This block ends one half of a robot's telescopic tool shaft and slides on the rods of the other half. Datum: the shaft's axis and the block's foot.

- Own rods: two of Ø14 at x ±16, bonded in and flush with the top. Each has a Ø4.2 cross hole along x, 20 below the top.
- Sliding rods: two of Ø14 at y ±16, in plastic bushes of Ø18 × 26.4. The bushes must be changeable, and it must show from outside that they are in.
- A 1.5 mm plate under the block shuts the bushes in. It is held by four M3 screws on a 19 mm radius, between the rods.
- One of the robot's two blocks carries rubber buffers with M4 × 10 studs, on the axis at both ends.
- Torque: 58 Nm if the tool jams with the shaft tilted.
- The stroke allows 36 of length, plate included.
- Swung at every pick; 300 a year.

The four rod bores decide how freely the shaft slides, so they are bored in one set-up, in a turned blank of 6061 that is held by a stub. The metal is light, and black anodising protects it.

Ø56 leaves 3 mm outside the bush seats and 5 mm outside the fixed rods; 6.6 mm remain between neighbouring bores. Four flats, 53 across, lie on the diagonals. With the keeper plate it is 30 long, within the 36 allowed.

The bush seats are Ø18 and 26.5 deep. They end at a 2 mm lip with a Ø15 hole, so each bush is caught between lip and plate with 0.1 to spare, and comes out when the plate is unscrewed. A Ø3 hole in the side shows that it is there.

The fixed rods sit in Ø14.1 bores with retaining compound. An M4 countersunk screw through each, into the core, backs up the bond and takes torque if it fails. The axis is threaded M4 from both ends for the buffers.

The model, in OpenSCAD:

```openscad
// Slider. z = 0 is the keeper plate's underside, 1.5 under the block's foot.

$fn = 96;
eps = 0.01;

PITCH = [[3, 0.5], [4, 0.7]];
TAP_DRILL = [[3, 2.5], [4, 3.3]];
CLEAR_M4 = 4.5;
SUNK_HEAD_M4 = 8.96;  // ISO 10642: head
LEAD = 0.3;  // chamfer at a hole's mouth
EDGE = 0.5;  // chamfer on a turned end or a plate's edge
DRILL_POINT = 140;
CORNERS = [45, 135, 225, 315];
HOLDER_D = 56;
SLIDER_L = 30;
SLIDER_FLATS = 53;
SLIDER_EDGE = 1.5;
ROD_R = 16;
ROD_SCREW_Z = 10;
ROD_SEAT_D = 14.1;
ROD_SCREW_SUNK = 0.5;
SLIDE_BUSH_D = 18;
SLIDE_LIP = 2;
ROD_WAY_D = 15;
KEEPER_T = 1.5;
KEEPER_SCREW_R = 19;
KEEPER_TAP_DEEP = 8;
SIGHT_D = 3;  // a hole in the slider's side shows that its bush is in
BUFFER_TAP_DEEP = 13;

OWN_RODS = [0, 180];
SLIDING_RODS = [90, 270];
BUSH_SEAT_DEEP = SLIDER_L - KEEPER_T - SLIDE_LIP;

// Holes go down from z = 0; points are (radius, z).
module hole_shape(points) {
    rotate_extrude()
        polygon(concat([[0, 1], [points[0][0], 1]], points));
}

function drill_end(d, depth, point = DRILL_POINT) =
    [[d / 2, -depth], [0, -depth - d / 2 / tan(point / 2)]];

module drilled(d, depth) {
    hole_shape(concat([[d / 2, 0]], drill_end(d, depth)));
}

// A bore with its lead-in and a flat end.
module through(d, depth) {
    hole_shape([[d / 2 + LEAD, 0], [d / 2, -LEAD], [d / 2, -depth], [0, -depth]]);
}

module tapped(m, depth) {
    drill = lookup(m, TAP_DRILL);
    hole_shape(concat(
        [[m / 2 + LEAD, 0], [m / 2, -LEAD], [m / 2, -depth], [drill / 2, -depth]],
        drill_end(drill, depth + 3 * lookup(m, PITCH))
    ));
}

module around(radius, angles) {
    for (a = angles)
        rotate(a) translate([radius, 0, 0]) children();
}

// The face on which the keeper plate lies
module slider_foot() {
    translate([0, 0, KEEPER_T]) mirror([0, 0, 1]) children();
}

module slider_top() {
    translate([0, 0, SLIDER_L]) children();
}

module body() {
    r = HOLDER_D / 2;
    intersection() {
        rotate_extrude($fn = 240)
            polygon([
                [0, KEEPER_T],
                [r - EDGE, KEEPER_T],
                [r, KEEPER_T + EDGE],
                [r, SLIDER_L - SLIDER_EDGE],
                [r - SLIDER_EDGE, SLIDER_L],
                [0, SLIDER_L]
            ]);
        rotate(45)
            translate([-SLIDER_FLATS / 2, -SLIDER_FLATS / 2, 0])
                cube([SLIDER_FLATS, SLIDER_FLATS, SLIDER_L + 1]);
    }
}

module rod_screw() {
    head = SUNK_HEAD_M4 / 2;
    hole_shape([
        [head + ROD_SCREW_SUNK, ROD_SCREW_SUNK],
        [CLEAR_M4 / 2, CLEAR_M4 / 2 - head],
        [CLEAR_M4 / 2, ROD_R - HOLDER_D / 2],
        [0, ROD_R - HOLDER_D / 2]
    ]);
}

difference() {
    body();

    slider_foot() {
        around(ROD_R, OWN_RODS) through(ROD_SEAT_D, SLIDER_L);
        around(ROD_R, SLIDING_RODS) through(SLIDE_BUSH_D, BUSH_SEAT_DEEP);
        around(KEEPER_SCREW_R, CORNERS) tapped(3, KEEPER_TAP_DEEP);
    }
    slider_top()
        around(ROD_R, SLIDING_RODS) through(ROD_WAY_D, SLIDE_LIP + eps);

    for (side = [-1, 1])
        translate([side * (HOLDER_D / 2 - ROD_SCREW_SUNK), 0, ROD_SCREW_Z])
            rotate([0, side * 90, 0]) rod_screw();
    // M4 across the core
    translate([0, 0, ROD_SCREW_Z])
        rotate([0, 90, 0]) cylinder(d = 4, h = 2 * ROD_R, center = true);

    for (side = [-1, 1])
        translate([0, side * HOLDER_D / 2, SLIDER_L / 2])
            rotate([-side * 90, 0, 0]) drilled(SIGHT_D, HOLDER_D / 2 - ROD_R);

    slider_foot() tapped(4, BUFFER_TAP_DEEP);
    slider_top() tapped(4, BUFFER_TAP_DEEP);
}
```
